A plastic pipe of 33.4 mm outside and 26.6 mm inside diameter carries a display head above a rover's deck, and this part holds one end of it. The same part serves at the deck and, upside down, under the head. Each sits on a flat face with a 12.7 mm hole on the pipe's axis and four M3 clearance holes at ±6.92 mm in both directions from it. Leads run up the pipe and need a rubber grommet made for a 9 mm hole in a 2.3 mm web; its lips are 11 mm across. A pupil's push on the head puts 6.2 N m into the lower joint. The pipe must come out with hand tools. We make 40 a year.

The pipe must be gripped all round yet come out again, so the socket is a slit clamp. It is milled from 6061-T6, which takes the M3 threads directly.

The bore is 33.4 mm and 22 mm deep, in a 39 mm barrel with 2.8 mm of wall. A 1 mm slit runs from the axis out through an ear, floor included, so that the barrel can close. Two M3 screws, 10 mm apart in height, pull the ear together along the length of the grip.

The floor is 4.5 mm thick. Its four screws stand on a 19.56 mm circle, so their heads lie inside the pipe's bore and the pipe rests flat. At 6.2 N m two of them share about 450 N, which M3 carries easily.

A 12.7 mm recess leaves a 2.3 mm web with a 9 mm hole for the grommet. A 0.3 mm chamfer leads the pipe in.

The model, in build123d:

```python
"""Mast socket."""

import math
from build123d import *

WALL = 2.3
BIG_HOLE = 12.7
RING = 9.78                                    # radius of the circle of the floor's four screws
HUB_STEP = RING * math.cos(math.radians(45))
THREAD = 3                                     # M3 throughout, with thread locker in tapped metal
CLEAR = 3.4
LEAD_IN = 0.3
LEAD_HOLE = 9
MAST_D = 33.4
SOCKET_D, SOCKET_H, SOCKET_FLOOR = 39, 26.5, 4.5
SOCKET_EAR, SOCKET_PINCH, SOCKET_SCREWS = (25.5, 9), 22, (10, 20)
SLIT = 1
BASE = (Align.CENTER, Align.CENTER, Align.MIN)


def four(x, y):
    return [(a * x, b * y) for a in (-1, 1) for b in (-1, 1)]


def perforate(holes):
    """Cuts a hole pattern out of the sketch that is open."""
    for d in sorted({h[2] for h in holes}):
        with Locations(*[h[:2] for h in holes if h[2] == d]):
            Circle(d / 2, mode=Mode.SUBTRACT)


def drill(at, along, d, depth):
    """Cuts a round hole from a point, along a direction, out of the part that is open."""
    with Locations(Plane(at, z_dir=along)):
        Cylinder(d / 2, depth, align=BASE, mode=Mode.SUBTRACT)


def rims(part, d, *heights):
    """The round edges of that diameter about the z axis, at those heights."""
    return [e for e in part.edges().filter_by(GeomType.CIRCLE)
            if abs(e.radius - d / 2) < 1e-4 and any((e.arc_center - Vector(0, 0, z)).length < 1e-4 for z in heights)]


reach, width = SOCKET_EAR
with BuildPart() as socket:
    with BuildSketch() as outline:
        Circle(SOCKET_D / 2)
        Rectangle(reach, width, align=(Align.MIN, Align.CENTER))
        fillet(outline.vertices().filter_by_position(Axis.X, 1, reach - 1), 4.5)
        perforate([(0, 0, LEAD_HOLE)] + [(x, y, CLEAR) for x, y in four(HUB_STEP, HUB_STEP)])
    extrude(amount=SOCKET_H)
    drill((0, 0, SOCKET_FLOOR), (0, 0, 1), MAST_D, SOCKET_H)
    drill((0, 0, WALL), (0, 0, 1), BIG_HOLE, SOCKET_H)  # leaves a web for the grommet
    chamfer(rims(socket, MAST_D, SOCKET_H), LEAD_IN)
    Box(reach, SLIT, SOCKET_H, align=(Align.MIN, Align.CENTER, Align.MIN), mode=Mode.SUBTRACT)
    for z in SOCKET_SCREWS:
        drill((SOCKET_PINCH, width / 2, z), (0, 1, 0), 6, width)
        drill((SOCKET_PINCH, 0, z), (0, 1, 0), CLEAR, width)
        drill((SOCKET_PINCH, 0, z), (0, -1, 0), THREAD, width)

result = socket.part
```
